Depths are from the socket's face, heights from the ledges that carry the plug, in mm.

- One of the spring contacts of an RJ45 socket, at 1.02 pitch; it links a plug blade to a circuit board.
- Board: 0.8 thick, underside at height 9.7, with a 0.75 hole at depth 5.5 for this contact.
- An insulating block, depths 4.4 to 8.6 and heights 8.1 to 9.7, grips it.
- The free end rests in a slot 0.65 wide, depths 7.9 to 9.1, on a floor at height 5.07.
- Blade: height 5.89 to 6.15, touching about 7.2 deep. It needs at least 0.98 N, and 1.65 N is expected on the highest.
- The socket's front wall ends at depth 1.4.
- Carries 1.5 A; at least 0.36 from its neighbours; 750 matings.
- 4,000,000 a year.

A spring that starts near the mouth and slopes inward gets the most length out of a shallow socket. The strip rises through the board, runs forward through the block, folds back 2.2 behind the face and slopes down at 20.2 degrees into its slot. It is left 3.5 degrees steeper when free, so the tip bears on the slot's floor before a plug arrives.

Bending peaks in the fold: 2.1 x 5.4 / 0.0156 = 730 MPa at 0.65 wide. The 0.45 width used elsewhere would see 1,050 there at the same force. The wide nose still leaves 0.37 to the next contact.

I stamp it from 0.38 mm spring-temper phosphor bronze, CuSn8 with a yield of at least 750 MPa, in a progressive die, with an inside radius of 0.7, and plate it gold over nickel for wear. The tail stands 0.45 above the board for solder. With strip 0.35 thick, force on the lowest blade is estimated at 1.0 N, and 0.85 with the worst plug. That is 0.13 short of the 0.98 it needs, so the strip is 0.38 thick. Force grows with the cube of the thickness, here by 1.28: to 1.28 N on the lowest blade, 1.09 with the worst plug, and from the expected 1.65 to 2.1 on the highest. That force puts the 730 MPa in the fold, hence the yield of 750.

At a slope of 20.5 degrees the thicker strip would put the tip 0.04 below the slot's floor; at 20.2 it lies on it. The block is moulded round the strip, so its designer is asked to make the mould's seats for 0.38 instead of 0.35. Samples must still be gauged, and their folds checked for cracks, since the inside radius is only 1.8 times the thickness of a hard strip.

The model, in CadQuery:

```python
"""Short contact. Y runs inward and Z up; the origin lies at depth 2.2 and height 9.15.

The constants for height (LEG_Z, TAIL_TOP, TIP_Z, SLOT_Z) count from 3.7 below the ledges.
"""

from math import cos, radians, sin, tan
import cadquery as cq

STRIP_T, CONTACT_W, BEND_R = 0.38, 0.45, 0.7  # 0.35 thick would press 0.13 N too little on the lowest blade
NOSE_W, NECK_DEPTH, NECK_L = 0.65, 4.4, 0.6  # wider round the nose, where the bending is greatest; 0.37 between neighbours
NOSE_DEPTH, LEG_Z, TIP_DEPTH = 2.2, 12.85, 8.7
SPRING_ANGLE = 20.2  # lays the tip on the slot's floor, 5.07 above the ledges
SHORT_TAIL = 5.5
TAIL_TOP = 14.65
NOSE_R = BEND_R + STRIP_T / 2
APEX_DEPTH = NOSE_DEPTH + NOSE_R - NOSE_R / tan(radians(SPRING_ANGLE / 2))  # where leg and spring would meet
TIP_Z = LEG_Z - (TIP_DEPTH - APEX_DEPTH) * tan(radians(SPRING_ANGLE))
SLOT_Z = TIP_Z - STRIP_T / 2 * cos(radians(SPRING_ANGLE))  # the slot's floor, on which the tip bears
tail_depth = SHORT_TAIL

tail, neck = tail_depth - NOSE_DEPTH, NECK_DEPTH - NOSE_DEPTH
top = TAIL_TOP - LEG_Z
tip_y, tip_z = TIP_DEPTH - NOSE_DEPTH, TIP_Z - LEG_Z
half_t, outer_r = STRIP_T / 2, BEND_R + STRIP_T
s, c = sin(radians(SPRING_ANGLE)), cos(radians(SPRING_ANGLE))

strip = (
    cq.Workplane("YZ")
    .moveTo(tail - half_t, top)
    .lineTo(tail - half_t, NOSE_R)
    .tangentArcPoint((tail - NOSE_R, half_t), relative=False)
    .lineTo(NOSE_R, half_t)
    .tangentArcPoint((NOSE_R - outer_r * s, -NOSE_R - outer_r * c), relative=False)
    .lineTo(tip_y - half_t * s, tip_z - half_t * c)
    .lineTo(tip_y + half_t * s, tip_z + half_t * c)
    .lineTo(NOSE_R - BEND_R * s, -NOSE_R - BEND_R * c)
    .tangentArcPoint((NOSE_R, -half_t), relative=False)
    .lineTo(tail - NOSE_R, -half_t)
    .tangentArcPoint((tail + half_t, NOSE_R), relative=False)
    .lineTo(tail + half_t, top)
    .close()
    .extrude(NOSE_W / 2, both=True)
)

# leg and spring narrow behind the nose
outline = (
    cq.Workplane("XY")
    .polyline([
        (-NOSE_W / 2, -STRIP_T), (NOSE_W / 2, -STRIP_T), (NOSE_W / 2, neck - NECK_L), (CONTACT_W / 2, neck),
        (CONTACT_W / 2, TIP_DEPTH), (-CONTACT_W / 2, TIP_DEPTH), (-CONTACT_W / 2, neck), (-NOSE_W / 2, neck - NECK_L),
    ])
    .close()
    .extrude(TAIL_TOP - SLOT_Z, both=True)
)

result = strip.intersect(outline)
```
